- Supports the free side of a robot's tilting wrist; the drive is on the other side. It also lets the last motor's cables out along the tilt axis.
- Datum: outer face of the bearing, z = 0, with z pointing inward.
- Ball bearing: 90 x 125 x 18, from z = 0 to 18. Its outer ring floats in the housing, so the journal must hold the inner one.
- Tilting body: a Ø90 seat, 4 deep, floor at z = 40; six M8 threads on Ø73; a Ø54 cable passage.
- Radial load: 2 kN at rest; allow 4 kN for starts and stops. Tilts ±130°.
- Fitted from outside, through the bearing's bore in the housing.
- 1,500 a year.

The cables decide this part. The bore matches the tilting body's Ø54 passage, and the bearing fixes the outside at Ø90, which leaves an 18 mm wall. It is turned from C45 tube, so little metal is bored away.

Six Ø9 holes run the full 45 mm length through that wall, with 5 mm of steel inside them and 4 mm outside. The screws therefore pull the journal straight into its seat.

The bearing's seat is Ø90.015, a light press. The inner end is Ø89.94 and slips into the tilting body. Outside, a Ø99 x 5 flange bears on the inner ring alone.

Strength is no concern: 4 kN acting 27 mm from the tilting body gives about 2 MPa in the ring section.

CAD program (CadQuery, mm):

```python
"""Journal."""

import cadquery as cq

PLAY = 0.06
SNUG = 0.015
CLEAR = {8: 9}
TILT_BEARING_BORE = 90
WRIST_SIDE = 128
TILT_LEFT = 92
JOURNAL_BORE = 54
JOURNAL_SCREWS = (73, 6)  # pitch circle diameter, count

start, end = -5, WRIST_SIDE - TILT_LEFT + 4
edge = 0.5
flange = 99 / 2
seat = (TILT_BEARING_BORE + SNUG) / 2
neck = (TILT_BEARING_BORE - PLAY) / 2
bore = JOURNAL_BORE / 2

# Corners (radius, z), with each outer corner chamfered
journal = (
    cq.Workplane("XZ")
    .polyline([
        (flange - edge, start),
        (flange, start + edge),
        (flange, -edge),
        (flange - edge, 0),
        (seat, 0),
        (seat, 20),
        (neck, 20),
        (neck, end - edge),
        (neck - edge, end),
        (bore + edge, end),
        (bore, end - edge),
        (bore, start + edge),
        (bore + edge, start),
    ])
    .close()
    .revolve(360, (0, 0, 0), (0, 1, 0))
)

pcd, count = JOURNAL_SCREWS
holes = (
    cq.Workplane("XY", origin=(0, 0, start))
    .polarArray(pcd / 2, 0, 360, count)
    .circle(CLEAR[8] / 2)
    .extrude(end - start)
)

result = journal.cut(holes)
```
